This is the key that stops a robotic mower in an emergency. Anyone must find it at once and be able to hit it with a palm. It sits outdoors in sun and rain.

Datum: the centre of its opening, on the panel's top face, z upward. The opening is 42.6 × 54.6 mm with 4.3 mm corner radii, and the panel is 2.5 mm thick. Below lies a rubber mat with its top at z −4.2. The mat has two switch plungers on the opening's long axis, 6 mm either side of the centre; these must be pressed down 0.3 mm at rest. They then stand 0.4 mm above two switches that work in 0.25 mm. Four rubber feet under the mat, at (±20, ±26), stop the key after 1.2 mm of travel. The key must not come out upward. Allow for a palm push of 50 N anywhere on its face. Quantity: 30,000 a year.

A palm needs a large, raised target, so the key fills its opening with 0.3 mm of play all round and stands 5.5 mm above the panel. Fully pressed it is still 4.3 mm proud. The top edge has a 2 mm radius for the hand.

A flange 2 mm wide and 1.7 mm thick lies between panel and mat, and keeps the key in. The body is hollow, with a 2 mm top and walls of about 1.8 mm. These walls stand over the four rubber feet, which help to carry a hard push once they land. The switches meet it first, though: they have worked after 0.4 + 0.25 = 0.65 mm, and for the other 0.55 mm of travel the posts squeeze the plungers' rubber against them. So the switches bear much of a hard push, and each must be of a type that stands 50 N.

Two round posts inside reach 0.3 mm below the flange and preload the switch plungers. They are cored, so that the face above them sinks less. Their wall is still 1.7 mm thick at the root, over 80% of the face's 2 mm where 60% is the usual limit, so faint marks may show.

I mould it in red ASA, which keeps its colour in sunlight. The sides have 0.6 degrees of draft, and everything pulls straight out of the face.

The model, in CadQuery:

```python
"""Stop key, in the key panel's coordinates: z is 0 on the panel's top face, and the centre of the key's opening lies at x -13, y -35."""

import math
import cadquery as cq

SIDES = (-1, 1)
DRAFT = 1
LEAST_DRAFT = 0.6
ROOT_R = 1
PILOT = 2.8
STOP_KEY = (-34, 8, -62, -8)
KEY_CENTRES = [(-13, -35), (-13, 35), (36, 0), (36, -36), (36, 36)]
STOP_SWITCHES = [(KEY_CENTRES[0][0], KEY_CENTRES[0][1] + s * 6) for s in SIDES]
PANEL_T = 2.5
MAT_H = -4.2
KEY_PRELOAD = 0.3


def grown(by):
    """The key's outline moved outward, corner radii with it."""
    x0, x1, y0, y1 = STOP_KEY
    return cq.Sketch().rect(x1 - x0 + 2 * by, y1 - y0 + 2 * by).vertices().fillet(4 + by).reset()


def level(z):
    return cq.Workplane("XY", origin=(*KEY_CENTRES[0], z))


def peg(at, d, start, end, draft):
    """A round boss or hole, d across at start; draft makes it smaller toward end."""
    length = abs(end - start)
    tip_r = d / 2 - length * math.tan(math.radians(draft))
    way = math.copysign(1, end - start)
    return cq.Workplane(obj=cq.Solid.makeCone(d / 2, tip_r, length, cq.Vector(*at, start), cq.Vector(0, 0, way)))


def pilot(at, start, end):
    """A tapered hole that cores a post; it takes no screw here."""
    return peg(at, PILOT, start, end, LEAST_DRAFT)


stop = (
    level(MAT_H + 1)
    .placeSketch(grown(0))
    .extrude(5.5 - (MAT_H + 1), taper=LEAST_DRAFT)
    .faces(">Z")
    .edges()
    .fillet(2)
)
stop = stop.union(level(MAT_H).placeSketch(grown(2)).extrude(-MAT_H - PANEL_T))
stop = stop.cut(level(MAT_H).placeSketch(grown(-1.8)).extrude(3.5 - MAT_H, taper=DRAFT))

# they preload the mat
for at in STOP_SWITCHES:
    stop = stop.union(peg(at, 6, 4, MAT_H - KEY_PRELOAD, DRAFT).cut(pilot(at, MAT_H - KEY_PRELOAD, 3)))

# the roof of the hollow, with the feet of both posts
stop = (
    stop.faces(cq.selectors.BoxSelector((-14, -36, 3.4), (-12, -34, 3.6)))
    .edges()
    .fillet(ROOT_R)
)

result = stop
```
